- Ballast and post foot of a free-standing garden bell; 24 a year, outdoors.
- Datum: the ground. It stands on a flange 254 mm across, top face at 9.53 mm, with a central hole of 124.8 mm. It is welded round its foot, with 20 mm or more of flange left free.
- A tube post, 76.2 mm outside and up to 1 % over or under, stands centred on top and is welded round its foot. Water runs down inside it and must pass through.
- Installers use M8 x 70 socket head screws (head 13 by 8 mm) in at least four of five places on a 100 mm circle. They must reach 10 mm into the ground.
- The front place takes an M8 x 12 hexagon bolt.
- The other parts weigh 17 kg. This one must add at least 10 kg, kept low.

Weight is the job, so this is a solid slice of 177.8 mm mild steel bar, turned, drilled and tapped. It weighs 11 kg, and 38 mm of flange stays free for the weld.

The screws set the height. With the top at 65 mm and counterbores 9 mm deep, the heads seat at 56 mm and lie just below the surface, and the screws reach 14 mm into the ground. The front place is tapped M8, 15 mm deep.

Underneath, a spigot of 124 mm, 5 mm long, drops into the flange. On top, a 3 mm high lip with a 77.4 mm bore centres the post and still takes a tube 1 % oversize. The lip is only 1 mm wide at its top, so it melts into the foot weld. A 20 mm hole through the middle drains the post.

The model, in OpenSCAD:

```openscad
// Base. The hat; its origin is on the floor.

$fn = 192;

flange_t = 9.53;
hat_d = 177.8;
hat_h = 65;
hat_edge = 1;
spigot_d = 124;
spigot_h = 5;
drain_d = 20;
collar_d = 83;  // a lip that centres the post and melts into its foot weld
collar_h = 3;
collar_land = 1;
stud_circle = 100;
stud_d = 14;
stud_count = 5;
anchor_hole = 9;  // the open four are counterbores for ISO 4762 M8 x 70 screws into ground anchors
anchor_seat = 9;
tap_drill = 6.8;
tap_depth = 15;
tap_hole = 20;
thread_d = 8;
post_d = 76.2;
post_play = 1.2;
socket_d = post_d + post_play;
eps = 0.01;

// The stud holes, the front one first.
function stud_place(i) =
    let (a = -90 + i * 360 / stud_count)
    stud_circle / 2 * [cos(a), sin(a)];

module hat() {
    rotate_extrude()
        polygon([
            [0, flange_t],
            [hat_d / 2, flange_t],
            [hat_d / 2, hat_h - hat_edge],
            [hat_d / 2 - hat_edge, hat_h],
            [0, hat_h],
        ]);
}

module spigot() {
    translate([0, 0, flange_t - spigot_h])
        cylinder(d = spigot_d, h = spigot_h + eps);
}

module collar() {
    rotate_extrude()
        polygon([
            [socket_d / 2, hat_h - eps],
            [collar_d / 2, hat_h - eps],
            [collar_d / 2, hat_h],
            [socket_d / 2 + collar_land, hat_h + collar_h],
            [socket_d / 2, hat_h + collar_h],
        ]);
}

// A hole from the top of the hat down.
module hole(d, depth) {
    translate([0, 0, hat_h - depth])
        cylinder(d = d, h = depth + eps);
}

module base() {
    difference() {
        union() {
            hat();
            spigot();
            collar();
        }

        hole(drain_d, hat_h);

        for (i = [1 : stud_count - 1])
            translate(stud_place(i)) {
                hole(anchor_hole, hat_h);
                hole(stud_d, anchor_seat);
            }

        translate(stud_place(0)) {
            hole(tap_drill, tap_hole);
            hole(thread_d, tap_depth);  // tapped M8
        }
    }
}

base();
```
